The roll axis of our welding robot is driven by a 40-tooth pinion on a 100-tooth gear, module 1.5, at 105 mm centres. The pinion sits on a reducer bolted to the elbow casing. The teeth aren't ground and the casing's bores vary, so the centre distance can be off by up to 0.08 mm either way. I want a part between reducer and casing that lets the fitter take out the play and leave no more than 0.015 mm at the pitch circle, cold and at the tightest place of a turn.

- Reducer: pilot 63 mm in diameter, turned 0.04 mm under size, and 18 mm long, flange 86 mm, four M4 screws on a 76 mm circle.
- Casing: a bore that you may size up to 70 mm, and four M4 threads on the same circle.

Peak torque at the pinion is 16 N m, in both directions. The setting must not creep. One per robot, 3,000 robots a year.

A ring whose bore lies off its centre moves the pinion when it is turned, and screws through it lock the setting positively. I put the 63 mm bore 0.1 mm off the centre of a 68 mm body, which covers the 0.08 mm error.

The flange, 86 mm across and 3 mm thick, has 36 holes of 4.5 mm on the 76 mm circle. Four of them line up with the screws at every 10°. The largest step moves the centres by 0.1 × sin 10° = 0.017 mm, which changes the play by 2 × 0.017 × tan 20° = 0.013 mm. The pilot is 0.04 mm loose in the bore and the body 0.012 mm in the casing, which could add 2 × 0.052 × tan 20° = 0.038 mm. So the fitter must press the reducer away from the gear whenever he tightens the screws; then only the step counts. At worst the ring has to make up 0.08 + 0.026 = 0.106 mm with its 0.1 mm, which leaves 2 × 0.006 × tan 20° = 0.004 mm of play. The holes share the body's centre, not the bore's, so they meet the casing's threads at every setting.

The body is 15 mm long and its wall is 2.4 mm at the thinnest, so I use C45 steel. It is turned from tube, then bored off centre and drilled on the mill.

The part in FreeCAD (millimetres):

```python
"""Eccentric ring."""

import math
import FreeCAD as App
import Part
from FreeCAD import Vector


def polar(radius, angle):
    return radius * math.cos(math.radians(angle)), radius * math.sin(math.radians(angle))


def circle(diameter, count):
    return [polar(diameter / 2, k * 360 / count) for k in range(count)]


CLEARANCE = {3: 3.4, 4: 4.5, 5: 5.5, 6: 6.6, 8: 9, 10: 11, 12: 13.5}
TIGHT = 0.006
LEAD_IN = 0.5
EDGE_BREAK = 0.3
ECCENTRIC = 0.1
REDUCER_4_PILOT = 63
RING_SEAT, RING_FLANGE, RING_LONG, RING_HOLES = 68, 3, 15, 36

# The profile (radius, height) with a chamfer on each square outside corner that the bore leaves
ECCENTRIC_RING = [
    (31, -RING_FLANGE),
    (43 - LEAD_IN, -RING_FLANGE),
    (43, -RING_FLANGE + LEAD_IN),
    (43, -LEAD_IN),
    (43 - LEAD_IN, 0),
    (RING_SEAT / 2 - TIGHT, 0),
    (RING_SEAT / 2 - TIGHT, RING_LONG - EDGE_BREAK),
    (RING_SEAT / 2 - TIGHT - EDGE_BREAK, RING_LONG),
    (31, RING_LONG),
]


def spun(profile):
    """A profile (radius, height) revolved about the Z axis."""
    points = [Vector(r, 0, z) for r, z in profile]
    face = Part.Face(Part.makePolygon(points + [points[0]]))
    return face.revolve(Vector(0, 0, 0), Vector(0, 0, 1), 360)


RING_SPOTS = circle(76, RING_HOLES)

# Eccentric bore, with a lead-in at its mouth under the flange
RING_BORE = [
    (0, -RING_FLANGE),
    (REDUCER_4_PILOT / 2 + LEAD_IN, -RING_FLANGE),
    (REDUCER_4_PILOT / 2, -RING_FLANGE + LEAD_IN),
    (REDUCER_4_PILOT / 2, RING_LONG + 0.5),
    (0, RING_LONG + 0.5),
]

ring = spun(ECCENTRIC_RING)
ring = ring.cut(spun(RING_BORE).translated(Vector(ECCENTRIC, 0, 0)))

holes = [
    Part.makeCylinder(CLEARANCE[4] / 2, RING_FLANGE + 2, Vector(x, y, -RING_FLANGE - 1))
    for x, y in RING_SPOTS
]
ring = ring.cut(Part.makeCompound(holes))

result = ring
Part.show(result)
```
